A vented tank for 165 litres of hydraulic oil sits on the side of a mine vehicle. Its outside is 395 mm wide, 354 mm high and 1,240 mm long. This part closes the bottom and the outer side. Another part, of 3 mm sheet, brings the top and the inner side, and a 3 mm plate of 395 x 354 mm covers each end. Measure from the lower outer corner at the rear. Three feet, 50 mm wide, are welded underneath at 230, 570 and 1,020 mm forward. A drain boss of 40 mm diameter goes in 285 mm inward and 1,190 mm forward. The outer side is exposed to rock walls. The workshop's press brake folds up to 1.25 m. One tank per vehicle, 60 a year.

A tank leaks at its seams, so I make floor and outer side from one sheet with a single fold. The lower outer corner, the one that scrapes rock, then has no weld.

The sheet is 3 mm S235, cut and folded with a 4.5 mm inner radius. Oil 350 mm deep presses with only about 3 kPa, and the feet are at most 450 mm apart, so this is thick enough, and it matches the neighbours for welding.

It is 1,234 mm long: the two end plates take 3 mm each, and the fold just fits the brake. The floor is 392 mm wide and the side 351 mm high. Each stops 3 mm short, and so does the other half's sheet: the two meet only at their inner edges, and the weld fills the open groove, 3 x 3 mm, along the corner. The drain hole is 40.2 mm, 0.2 mm over the boss, which drops in and is welded round.

The model, in build123d:

```python
"""Oil tank floor."""

from functools import cache
from build123d import *

def at_y(y):
    """Sketch (x, z) at that y, thickness toward -y."""
    return Plane.XZ.offset(-y).location


def at_z(z):
    return Pos(0, 0, z)


BEND_RADIUS = 1.5  # inside, in thicknesses
WELD_PLAY = 0.2  # of a boss or tube in the plate that it is welded into
HALF_WIDTH = 725
FENDER_T = 6
FENDER_Z = 940
TANK_X = (-HALF_WIDTH, -330)
TANK_Y = (-400, 840)
TANK_Z = (FENDER_Z + FENDER_T + 20, 1320)
TANK_T = 3
TANK_SIZE = tuple(high - low for low, high in (TANK_X, TANK_Z, TANK_Y))
TANK_MIDDLE = Vector([sum(span) / 2 for span in (TANK_X, TANK_Y, TANK_Z)])
DRAIN_AT = (-440, 790)
DRAIN_BOSS = 40
Z = Vector(0, 0, 1)
CUT = Mode.SUBTRACT


def outline(corners):
    """A closed sketch through corners (x, y), or (x, y, radius) where one is rounded."""
    with BuildSketch() as sketch:
        Polygon(*[corner[:2] for corner in corners], align=None)
        for x, y, radius in (corner for corner in corners if len(corner) == 3):
            fillet(sketch.vertices().sort_by_distance((x, y, 0))[0], radius)
    return sketch.sketch


def folded(path, thickness):
    """The section of sheet that is folded along path; the metal lies to the left of it. A third number is the inner radius of a rolled bend."""
    points, near, far = [Vector(p[:2]) for p in path], [], []
    ways = [(b - a).normalized() for a, b in zip(points, points[1:])]
    for corner, point, before, after in zip(path, points, ways[:1] + ways, ways + ways[-1:]):
        inner = corner[2] if len(corner) == 3 else BEND_RADIUS * thickness
        across = point + Z.cross(before + after) * (thickness / (1 + before.dot(after)))
        turn = before.cross(after).Z
        radii = [] if abs(turn) < 1e-9 else [inner + thickness, inner] if turn > 0 else [inner, inner + thickness]
        near.append((point.X, point.Y, *radii[:1]))
        far.append((across.X, across.Y, *radii[1:]))
    return outline(near + far[::-1])


def pattern(place, points, flip=False):
    """Places at points of a sketch, for screws whose heads lie on its +z side, or with flip on the other."""
    return [place * Pos(point) * Rot(180 * flip, 0, 0) for point in points]


def pad(sketch, thickness, place=Location(), mode=Mode.ADD):
    """Extrudes a sketch from its place."""
    extrude(place * sketch, thickness, dir=Plane(place).z_dir, mode=mode)


def bosses(diameter, length, points=((0, 0),), place=Location(), mode=Mode.ADD):
    """Round bosses that rise from points of a sketch."""
    with Locations(*pattern(place, points)):
        Cylinder(diameter / 2, length, align=(Align.CENTER, Align.CENTER, Align.MIN), mode=mode)


def holes(diameter, points=((0, 0),), place=Location(), depth=None):
    """Holes at points of a sketch: right through, or to a depth toward its +z (negative: toward -z)."""
    length, start = (abs(depth), min(depth, 0)) if depth else (10000, -5000)
    bosses(diameter, length, points, place * at_z(start), CUT)


@cache
def tank_half():
    with BuildPart() as part:
        x, z, length = (size / 2 for size in TANK_SIZE)
        pad(folded([(x, TANK_T - z), (x, z), (TANK_T - x, z)], TANK_T), 2 * length - 2 * TANK_T, at_z(TANK_T - length))
    return part.part


@cache
def make_oil_tank_floor():
    """The floor with the drain, and the outer wall. Drawn upside down about the middle of the tank: the floor is at +y, the outer wall at +x, and z runs to the rear."""
    with BuildPart() as part:
        add(tank_half())
        holes(DRAIN_BOSS + WELD_PLAY, [(TANK_MIDDLE.X - DRAIN_AT[0], TANK_MIDDLE.Y - DRAIN_AT[1])], at_y(TANK_SIZE[1] / 2), TANK_T)
    return part.part


result = make_oil_tank_floor()
```
